We need an insulator for the bare floor of a capacitor can, which may sit at 450 V above an earthed bracket.

The can's floor is flat over 72.2 mm and then curves up. A shrunk sleeve will lap under your part's edge and leave a 62 mm opening. Through that opening a soft heat-conducting pad, 58 mm across, presses on your part from below.

It has to pass 2.5 kV and let through up to 5.4 W of heat with as little temperature rise as you can manage. The floor may reach about 95 °C. There is 1 mm of height at most. Plan for 3,000 a year.

Thickness is the real choice here, since voltage wants more and heat wants less. I take 0.5 mm polypropylene sheet. At 2.5 kV it sees 5 kV/mm, well inside what PP withstands.

For heat, the 58 mm pad gives 0.00264 m² of contact. At 0.2 W/m K the disc costs 0.0005/(0.2 x 0.00264), about 0.95 K/W, so about 5 K at 5.4 W. Using the full 1 mm would double that.

The diameter is 72 mm, which fills the flat floor without riding up on the curve. The sleeve then covers 5 mm of the edge all round and holds the disc, so it needs no holes or glue. A plain round like this is cut from sheet with a steel-rule die.

The model, in build123d:

```python
"""Base disc."""

from build123d import *

UP = (Align.CENTER, Align.CENTER, Align.MIN)
DISC_D, DISC_T = 72, 0.5
bore = 0
outside = DISC_D
height = DISC_T

with BuildPart() as piece:
    Cylinder(outside / 2, height, align=UP)
    if bore:
        Hole(bore / 2)

result = piece.part
```
